An endless hand chain hangs from a pocketed wheel on a door operator. People pull it from the floor, often at an angle, and it must not jump off. This part leads both strands on to the wheel. Positions count from the shaft's axis and from the part's back face.

- Wheel: 155 mm outside, from 7.3 to 35.3 mm in front of the back face, with its middle at 21.3.
- Strands: 66.3 mm either side of the axis; links 21 mm wide, of 6 mm wire. The chain is threaded on site, and its loop is closed last.
- It hangs on a flanged bronze liner, 22.28 mm outside, which runs on the shaft, and it may swing a little.
- The wall is 92 mm from the axis.
- It slides 9 mm along the shaft together with the wheel.
- Indoors; 3,000 a year.

Both strands leave the wheel straight down, so a shelf under the wheel with an eye for each strand will guide them. The eyes are 27 mm across, which gives a 21 mm link 3 mm all round, and they lie right under the strands.

The shelf's top is 86 mm below the axis, 8.5 mm under the wheel's rim, and it reaches 41 mm forward. That leaves 6 mm of metal in front of the eyes. At 178 mm wide, the part clears the wall by 3 mm.

An upright back plate carries the shelf and is pressed on the liner. It tapers from the shelf's full width to a rounded top, 24 mm wide. Most of the weight is below the axis, so the guide hangs level.

Loads are light, so 2 mm DC01 steel is enough. It is laser cut with one bend, and the liner's seat is reamed to 22.23 mm, 0.05 mm under the liner, for the press fit. The part is tumbled and zinc plated.

The part in OpenSCAD (millimetres):

```openscad
// Chain guide.

$fn = 96;

MEDIUM = 2;
CLUTCH_BORE = 19.05;
WHEEL_X = 131;
POCKETS = 10;
DISH_Z = 7;
HAND_PITCH = 21;
LINER = [CLUTCH_BORE, 22.23, 28.6, 1.6, 14.3];
GUIDE_X = WHEEL_X - DISH_Z - LINER[4];
GUIDE_W = 178;
GUIDE_SHELF = 41;
GUIDE_DROP = 88;
GUIDE_EYE = 27;
STRAND_Y = HAND_PITCH / 2 / tan(90 / POCKETS);

top = 20;
gable_top = 12;     // half width of the gable's top, before rounding
gable_foot = 7;     // height of the gable's upright sides
gable_r = 10;
corner_r = 1.5;
eps = 0.01;

function bend(r, from, to, steps = 24) = [
    for (i = [0 : steps])
        let (a = from + (to - from) * i / steps)
            [2 * MEDIUM + r * cos(a), 2 * MEDIUM - GUIDE_DROP + r * sin(a)]
];

// Bent sheet, seen from the side
module guide_profile() {
    polygon(concat(
        [[0, top]],
        bend(2 * MEDIUM, 180, 270),
        [[GUIDE_SHELF, -GUIDE_DROP], [GUIDE_SHELF, MEDIUM - GUIDE_DROP]],
        bend(MEDIUM, 270, 180),
        [[MEDIUM, top]]
    ));
}

// Front outline with rounded top corners and the liner's bore
module gable() {
    slope = atan2(top + GUIDE_DROP - gable_foot, GUIDE_W / 2 - gable_top);
    round_y = gable_top - gable_r * tan(slope / 2);

    difference() {
        hull() {
            translate([-GUIDE_W / 2, -GUIDE_DROP])
                square([GUIDE_W, gable_foot]);
            for (k = [-1, 1])
                translate([k * round_y, top - gable_r])
                    circle(r = gable_r);
        }
        circle(d = LINER[1]);
    }
}

// Plan outline with the shelf's rounded corners
module shelf_plan() {
    hull() {
        translate([-eps, -GUIDE_W / 2])
            square([1, GUIDE_W]);
        for (k = [-1, 1])
            translate([GUIDE_SHELF - corner_r, k * (GUIDE_W / 2 - corner_r)])
                circle(r = corner_r);
    }
}

module guide() {
    intersection() {
        rotate([90, 0, 0])
            linear_extrude(GUIDE_W + 2, center = true)
                guide_profile();
        translate([-1, 0, 0])
            rotate([90, 0, 90])
                linear_extrude(GUIDE_SHELF + 2)
                    gable();
        translate([0, 0, -GUIDE_DROP - 1])
            linear_extrude(GUIDE_DROP + top + 2)
                shelf_plan();
    }
}

module eyes() {
    for (k = [-1, 1])
        translate([WHEEL_X - GUIDE_X, k * STRAND_Y, -GUIDE_DROP - eps])
            cylinder(d = GUIDE_EYE, h = MEDIUM + 2 * eps);
}

difference() {
    guide();
    eyes();
}
```
